Each track wheel of a slope mower turns on two bearings, and this sleeve carries their standing inner rings on the axle bolt. The M12 bolt clamps everything between two frame legs 76 mm apart. Measured from the inner leg's face, the bearings, of 20 mm bore and 14 mm width, occupy 19 to 33 mm and 40 to 54 mm. A loose spacer fills the gap between them, and a loose collar of 20.5 mm bore runs from 54 mm to the outer leg. Belt pull and weight can load the wheel with 3.3 kN across the axle, while a side slope adds a tilting moment of 67 N m. Mud and water reach the ends. Production takes 3,600 a year.

The bolt must clamp the inner rings, so the sleeve must not reach from leg to leg. It starts at the inner leg with a diameter of 26 mm, whose end at 19 mm is the shoulder for the first bearing. From there a 19.98 mm seat runs on to 68 mm. It ends 8 mm short of the outer leg, inside the collar, so the clamping force passes through collar, rings and spacer.

The seat slides into the 20 mm bearings, because the inner rings stand still and are clamped. The 12.5 mm bore clears the M12 bolt.

As a beam over 76 mm, the sleeve sees 3,300 × 76/4 = 63 N m from belt pull and weight and about 34 N m from tilting. At the seat that is 97,000/663 = 146 MPa, which C45 carries without hardening. It is turned from bar, with seat and shoulder cut in one chucking so that they are square. A 1 mm chamfer leads the bearings on. The sleeve is zinc plated against mud and water, and the seat's 19.98 mm is its size after plating.

The part in CadQuery (millimetres):

```python
"""Axle sleeve. The origin lies on the axle midway between the legs, 38 mm from the inner leg's face; z points to the outer leg."""

import cadquery as cq

LEG_GAP = 76  # as the axle bolts draw it; the welding jig sets the inner leg 0.5 wider, to let the wheels in
BEARING_Z = (-19, 2)
SLEEVE_D = 26
SLEEVE_BORE = 12.5
SLEEVE_END = 30
SLEEVE_SEAT = 19.98  # the standing inner rings slide on, and the axle bolt clamps them

r, low, seat, bore = SLEEVE_D / 2, -LEG_GAP / 2, SLEEVE_SEAT / 2, SLEEVE_BORE / 2
sleeve = (
    cq.Workplane("XZ")
    .polyline([
        (bore, low),
        (r - 0.5, low),
        (r, low + 0.5),
        (r, BEARING_Z[0]),
        (seat, BEARING_Z[0]),
        (seat, SLEEVE_END - 1),
        (seat - 1, SLEEVE_END),
        (bore, SLEEVE_END),
    ])
    .close()
    .revolve(360, (0, 0, 0), (0, 1, 0))
)

result = sleeve
```
